Each side of a wafer grinder's cabinet has a tall door over its electrics or valves, opened by hand through 100° in a cleanroom; two a machine make 80 a year, and one door should fit either side. Positions count from the middle of the opening, 520 mm wide and 1792 mm high, and depths from the skin's outer face: two weld-in hinges have their pins 246 mm to the rear, 10 mm deep, at heights of ±689 mm, on fixed posts 12 mm wide and 30 mm high that reach inward. Two lever latches, with bodies 22 × 112 mm and screws 126 mm apart, sit 216 mm to the front at ±347 mm, an interlock tongue is welded inside 132 mm to the front and 875 mm above mid-height, and a foam seal 9 mm wide lines the opening with its face 18 mm deep.

The hinges and the interlock tongue are welded on, so the door is DC01 steel sheet, 1.9 mm thick, cut by laser, folded and painted. At 512 × 1786 mm it leaves gaps of 4 mm at the sides and 3 mm above and below. Flanges 20 mm deep stiffen all four edges and sink 2 mm into the seal; the corners are cut free by 4 mm so that the flanges can be folded on standard tools.

Two notches 32 mm high take flange and bend away at the hinges. Without them the flange would swing into the fixed posts. About 1 m² of sheet weighs 15 kg, which loads each hinge sideways with 15 × 9.81 × 246 / 1378 = 26 N.

The latches pass through openings of 23 × 113 mm. Notches and openings lie evenly about mid-height, so the folded sheet turned upside down fits the other side. The interlock tongue ends that: it must sit at the upper end on both sides, so the side is chosen before the tongue is welded in, and from then on the door is a left or a right one. So the sheet fits either side as asked, but the finished door misses that. To meet it, threaded bushes must be welded inside at both ends, 875 mm above and below mid-height, and the tongue must come in a holder that is fixed to the upper ones with one-way screws.

The model, in build123d:

```python
"""Tall door."""

from functools import cache
from math import radians, sin, tan
from build123d import *

CUT = Mode.SUBTRACT


def grid(us, vs):
    return [(u, v) for u in us for v in vs]


def pair(pitch, about=0):
    return about - pitch / 2, about + pitch / 2


def rect(w, h, r=0, about=(0, 0)):
    (u0, u1), (v0, v1) = pair(w, about[0]), pair(h, about[1])
    return [(u0, v0, r), (u1, v0, r), (u1, v1, r), (u0, v1, r)]


METRIC = {4: (0.7, 4.5, 7, 3, 8), 5: (0.8, 5.5, 8.5, 4, 10), 6: (1, 6.6, 10, 5, 11), 8: (1.25, 9, 13, 6, 15),
          10: (1.5, 11, 16, 8, 18), 12: (1.75, 13.5, 18, 10, 20), 16: (2, 17.5, 24, 14, 26)}
SHEET = 1.9
LEAF = 20
SEAM, DOOR_GAP = 3, 4
SILL_TOP = 213
HEADER = 2005
MULLION_Y = (1213, 1314)
REAR_Y = 1830
LATCH_Y = 1356
LATCH_PITCH = 694
LATCH_HOLES = grid([0], pair(126))
TALL_HINGES = pair(1378)
TALL_DOOR = (REAR_Y - MULLION_Y[1] - DOOR_GAP, HEADER - SILL_TOP - 2 * SEAM)
TALL_AT = ((MULLION_Y[1] + REAR_Y) / 2, (SILL_TOP + HEADER) / 2)
WAYS = {"+X": (1, 0, 0), "-X": (-1, 0, 0), "+Y": (0, 1, 0), "-Y": (0, -1, 0), "+Z": (0, 0, 1), "-Z": (0, 0, -1)}


def across(axis, at):
    return {"X": Plane.YZ.offset(at), "Y": Plane.XZ.offset(-at), "Z": Plane.XY.offset(at)}[axis]


def spots(way, at, points):
    """Places on a face that looks that way, each with its z out of the face."""
    return [Location(Plane(across(way[1], at).from_local_coords(tuple(p)), z_dir=WAYS[way])) for p in points]


def outline(axis, at, points):
    corners = []
    for before, here, after in zip(points[-1:] + points[:-1], points, points[1:] + points[:1]):
        p, r = Vector(here[:2]), here[2] if len(here) > 2 else 0
        a, b = (Vector(before[:2]) - p).normalized(), (Vector(after[:2]) - p).normalized()
        half = radians(a.get_angle(b)) / 2
        if r > 0:
            corners.append([p + a * r / tan(half), p + (a + b).normalized() * (r / sin(half) - r), p + b * r / tan(half)])
        else:
            corners.append([p - a * r, p - b * r] if r else [p])
    with BuildSketch(across(axis, at)) as sketch:
        with BuildLine():
            for corner, following in zip(corners, corners[1:] + corners[:1]):
                if len(corner) == 3:
                    ThreePointArc(*corner)
                elif len(corner) == 2:
                    Line(*corner)
                if (following[0] - corner[-1]).length > 1e-6:
                    Line(corner[-1], following[0])
        make_face()
    return sketch.sketch


def prism(axis, start, end, points, mode=Mode.ADD):
    extrude(outline(axis, start, points), amount=end - start, dir=WAYS["+" + axis], mode=mode)


def block(xs, ys, zs, mode=Mode.ADD):
    with Locations(tuple(sum(span) / 2 for span in (xs, ys, zs))):
        Box(*(abs(b - a) for a, b in (xs, ys, zs)), mode=mode)


@cache
def step_drill(*steps):
    with BuildPart() as tool:
        for d, depth in steps:
            Cylinder(d / 2, depth, align=(Align.CENTER, Align.CENTER, Align.MAX))
    return tool.part


def drilled(places, *steps):
    """Holes down each place's z, in steps of diameter and depth."""
    tool = step_drill(*steps)
    with Locations(*places):
        add(tool, mode=CUT)


def clear(way, at, points, m, depth, sink=0):
    """Clearance holes, counterbored by sink."""
    drilled(spots(way, at, points), (METRIC[m][1], depth), *[(METRIC[m][4], sink)] * bool(sink))


def bent(line, t):
    """The section of sheet that lies left of a line, bent with an inside radius of one thickness."""
    points = [Vector(p) for p in line]
    runs = [(b - a).normalized() for a, b in zip(points, points[1:])]
    near, far = [], []
    for p, a, b in zip(points, runs[:1] + runs, runs + runs[-1:]):
        turn = a.cross(b).Z
        q = p + Vector(-a.Y - b.Y, a.X + b.X) * t / (1 + a.dot(b))
        radii = (0, 0) if abs(turn) < 1e-9 else (2 * t, t) if turn > 0 else (t, 2 * t)
        near.append((p.X, p.Y, radii[0]))
        far.append((q.X, q.Y, radii[1]))
    return near + far[::-1]


def fold(axis, start, end, line, t=SHEET):
    prism(axis, start, end, bent(line, t))


def tray(w, h, depth, lip=0):
    """A panel with its face on y = 0 and four flanges; the upright ones may end in return lips."""
    x, z, relief = w / 2, h / 2, 2 * SHEET + 0.2
    line = [(-x, depth), (-x, 0), (x, 0), (x, depth)]
    fold("Z", relief - z, z - relief, [(lip - x, depth), *line, (x - lip, depth)] if lip else line)
    fold("X", relief - x, x - relief, [(depth, z), (0, z), (0, -z), (depth, -z)])


def hinge_notches(w, heights):
    for z in heights:
        block((-w / 2, 2 * SHEET - w / 2), (0, LEAF), pair(32, z), CUT)


@cache
def make_tall_door():
    with BuildPart() as part:
        tray(*TALL_DOOR, LEAF)
        hinge_notches(TALL_DOOR[0], TALL_HINGES)
        for z in pair(LATCH_PITCH):
            prism("Y", 0, SHEET, rect(23, 113, 2, (TALL_AT[0] - LATCH_Y, z)), CUT)
            clear("-Y", 0, [(TALL_AT[0] - LATCH_Y, z + v) for _, v in LATCH_HOLES], 4, SHEET)
    return part.part


result = make_tall_door()
```
